- Job: closes the front end of a mobile robot's chassis from below and carries its two front castors.
- Datum: centreline at the front bulkhead's face; y is negative toward the nose. The castor pads meet the underside.
- Castors: four M8 each, 80 x 60 mm apart, centred at (±340, -125). Up to 3 kN upward on each when the robot leans to one side.
- Chassis: side walls' inner faces at x = ±408; two stiffening ribs stand on top at x = ±200. The deck frame is 58 mm above the underside.
- Nose skirt's inner face: from (0, -379) to (±408, -270).
- Scanner hanger below: M5 at (±70, -290), lead at (0, -278).
- Corner lights below: M5 at (±399.5, -185) and (±309.6, -282.2), leads at (±398, -257).
- On top: converter, M4 at (-178, -90) and (-22, -90); circuit board, M3 at (100 ± 45, -90 ± 30).
- Dry indoor use; 50 a year.

The castors decide this plate. Each stands 68 mm from a side wall and 140 mm from a rib, so 3 kN bends the plate with 3,000 x 68 x 140 / 208 = 137 N m. With 8 mm of S235 and a strip 150 mm wide taking part, that is 86 MPa. The same 8 mm gives the M8 screws a full diameter of thread, so no nuts are needed above, where there is little room.

It is one flat laser-cut blank with tapped holes, welded to the walls, bulkhead and ribs. The outline follows the nose with two facets and stays 5 mm inside the skirt, which leaves the cover free to go on. All the small units share the plate: tapped M3, M4 and M5 holes for the board, converter, lights and scanner hanger, and 9 mm holes for grommets where leads pass. That saves separate brackets.

The part in FreeCAD (millimetres):

```python
"""Front castor plate. z = 0 is its underside. The origin lies 675 mm behind the front bulkhead's face, so y here is the brief's y less 675."""

import math

import FreeCAD as App
import Part
from FreeCAD import Vector

Z = Vector(0, 0, 1)
SIDES = (1, -1)  # right, left


def sin(angle):
    return math.sin(math.radians(angle))


def cos(angle):
    return math.cos(math.radians(angle))


def tan(angle):
    return math.tan(math.radians(angle))


def both(*points):
    """The points on the right, then their images on the left."""
    return [(side * x, *rest) for side in SIDES for x, *rest in points]


def grid(x, y, across, along):
    return [(x + i * across / 2, y + j * along / 2) for i in (-1, 1) for j in (-1, 1)]


def inset(corners, distance):
    """The corners of a convex outline, given counter-clockwise, with every side moved inward."""
    points, moved = [Vector(*corner) for corner in corners], []
    for before, corner, after in zip(points[-1:] + points, points, points[1:] + points[:1]):
        first, second = Z.cross((corner - before).normalize()), Z.cross((after - corner).normalize())
        moved.append(corner + (first + second) * (distance / (1 + first.dot(second))))
    return [(point.x, point.y) for point in moved]


HALF = 415
NOSE_CORNER, NOSE_ANGLE = -945, 15
TAIL_CORNER, TAIL_ANGLE, TAIL_HALF = 552, 17, 270
NOSE = NOSE_CORNER - HALF * tan(NOSE_ANGLE)
TAIL = TAIL_CORNER + (HALF - TAIL_HALF) * tan(TAIL_ANGLE)
PLAN = [(-HALF, NOSE_CORNER), (0, NOSE), (HALF, NOSE_CORNER), (HALF, TAIL_CORNER), (TAIL_HALF, TAIL), (-TAIL_HALF, TAIL), (-HALF, TAIL_CORNER)]
COVER_T = 2
WALL_T = 5
CASTOR_PLATE_T = 8
INNER = HALF - COVER_T - WALL_T
FLOOR_FRONT = -675
CASTOR_X = 340
CASTOR_Y = (-800, 475)
CASTOR_PLATE_HOLES = (80, 60)
CASTORS = both(*[(CASTOR_X, y) for y in CASTOR_Y])
CASTOR_BOLTS = [hole for x, y in CASTORS for hole in grid(x, y, *CASTOR_PLATE_HOLES)]
LAMP_WAY_D = 9
FRONT_LENS = (2, 3, 95, 1, 115)
SCANNER_LEAD_Y = 47
HANGER_Y = 35
HANGER_PITCH = 140
SCANNER_WAY_D = 9
SCANNERS_AT = [(0, -1000, 0), (0, 547, 180)]  # each turns its blind side, with the lead, to the middle of the base
SCANNER_WAYS = [(x, y + SCANNER_LEAD_Y * cos(angle)) for x, y, angle in SCANNERS_AT]
HANGER_SCREWS = [hole for _, y, angle in SCANNERS_AT for hole in both((HANGER_PITCH / 2, y + HANGER_Y * cos(angle)))]
LUG = (14, 3)
CONVERTER = (170, 70, 32, 2, "side", 4)
CONVERTER_AT = (-100, -765, 180)
IO_BOARD = (100, 70)
IO_BOARD_AT = (100, -765)


def holes(diameter, points):
    return [Part.makeCylinder(diameter / 2, CASTOR_PLATE_T, Vector(x, y, 0)) for x, y in points]


def lugs(unit, at):
    """Where the two screws of an electric unit stand."""
    x, y, angle = at
    return [(x + side * (unit[0] - LUG[0]) / 2 * cos(angle), y + side * (unit[0] - LUG[0]) / 2 * sin(angle)) for side in SIDES]


def board_holes(size, at=(0, 0)):
    return grid(*at, size[0] - 10, size[1] - 10)


def lens_line(lens, depth, longer=0):
    """The side end, the corner and the facet end of a corner light, at a depth behind the skirt's face."""
    corner, side, side_length, facet, facet_length = lens
    outer, inner = Vector(*PLAN[corner]), Vector(*inset(PLAN, depth)[corner])
    ends = []
    for other, length in ((side, side_length), (facet, facet_length)):
        along = (Vector(*PLAN[other]) - outer).normalize()
        ends.append(inner + along * (length + longer - along.dot(inner - outer)))
    return [(point.x, point.y) for point in (ends[0], inner, ends[1])]


def lens_screws(lens):
    return lens_line(lens, 15.5, -10)[::2]


def lamp_way(lens):
    return lens_line(lens, 17)[1]


def castor_plate(lens, y0, y1):
    corners = [Vector(x, y, 0) for x, y in inset(PLAN, HALF - INNER)]
    outline = Part.Face(Part.makePolygon(corners + corners[:1]))
    plate = outline.extrude(Vector(0, 0, CASTOR_PLATE_T))
    plate = plate.common(Part.makeBox(2 * HALF, y1 - y0, CASTOR_PLATE_T, Vector(-HALF, y0, 0)))
    return plate.cut(
        holes(8, [(x, y) for x, y in CASTOR_BOLTS if y0 < y < y1])
        + holes(5, both(*lens_screws(lens)))
        + holes(LAMP_WAY_D, both(lamp_way(lens)))
        + holes(5, [(x, y) for x, y in HANGER_SCREWS if y0 < y < y1])
        + holes(SCANNER_WAY_D, [(x, y) for x, y in SCANNER_WAYS if y0 < y < y1])
    )


plate = castor_plate(FRONT_LENS, NOSE, FLOOR_FRONT)
plate = plate.cut(holes(4, lugs(CONVERTER, CONVERTER_AT)) + holes(3, board_holes(IO_BOARD, IO_BOARD_AT)))

result = plate
Part.show(result)
```
